- When a bump slackens a steel track, its top run sags. This part catches it and lets it slide along.
- It sits on a frame tube 40 mm wide, whose top is flat over 28 mm. Two M6 threads in the tube, 60 mm apart lengthwise, hold it.
- Sideways, seen from the tube's centre line, the track's chain begins 55 mm inboard and its steel guide horns 35 mm outboard. Touch neither.
- The horns hang 38 mm below the faces on which the shoes slide. At four of a carrier's six skids they pass over a steel spring bar, whose top lies 5 mm lower than the tube's. They must not strike it.
- The taut track runs about 80 mm above the tube and must pass clear.
- Load: a share of a top run of about 35 kg, with blows. The shoes cross it in both directions, with gaps between them.
- Mud and grit, no lubrication. 360 a year.

Steel shoes must slide on it dry and in grit, so it is HDPE, which is slippery, tough and cheap to replace. At 360 a year a mould isn't worth having; bar is sawn to length and drilled on the mill.

It is 220 mm long, 25 wide and 40 high. The width leaves 22 mm to the guide horns, and the height leaves about 40 mm under the taut track. Both ends are sawn to 30 degree ramps over the full height, so a shoe that comes down in front of it is lifted rather than caught, whichever way the track runs. That leaves a flat of 81 mm on top.

The two screws sit within this flat, in counterbores 14 mm wide and 18 deep. Below them are 9 mm holes with room for steel sleeves, which keep the clamping force off the plastic. With a sleeve flange of 1.5 mm and an M6 cap head, about 10 mm can wear away before the shoes meet the screws. The guide horns meet the spring bars sooner: 40 + 5 - 38 leaves them only 7 mm. So a skid must be changed once it is worn down to 35 mm high, while the horns still have 2 mm to spare.

The part in build123d (millimetres):

```python
"""Track skid, drawn standing on end: its length runs along z from 0, its top faces +x, and it sits on the tube with its face at x = -20."""

import math
from build123d import *

SKID = (220, 25, 40)
SKID_RAMP = 30
SKID_SCREWS, SKID_SEAT, SKID_BORE = (-30, 30), 22, 14
SKID_SLEEVE = 9


def block(length, width, z0, z1, r=0, at=(0, 0), mode=Mode.ADD):
    with BuildSketch(Plane.XY.offset(z0)) as outline:
        with Locations(at):
            RectangleRounded(length, width, r) if r else Rectangle(length, width)
    extrude(outline.sketch, z1 - z0, mode=mode)


def mitre(z, angle, keep):
    split(bisect_by=Plane((0, 0, z), z_dir=(-math.sin(math.radians(angle)), 0, math.cos(math.radians(angle)))), keep=keep)


SKID_RUN = SKID[2] / 2 / math.tan(math.radians(SKID_RAMP))

long, wide, high = SKID
with BuildPart() as skid:
    block(high, wide, 0, long)
    for z, angle, keep in ((SKID_RUN, 90 - SKID_RAMP, Keep.TOP), (long - SKID_RUN, SKID_RAMP - 90, Keep.BOTTOM)):
        mitre(z, angle, keep)
    with Locations(*[Pos(high / 2, 0, long / 2 + dx) * Rot(0, 90, 0) for dx in SKID_SCREWS]):
        CounterBoreHole(SKID_SLEEVE / 2, SKID_BORE / 2, high - SKID_SEAT)

result = skid.part
```
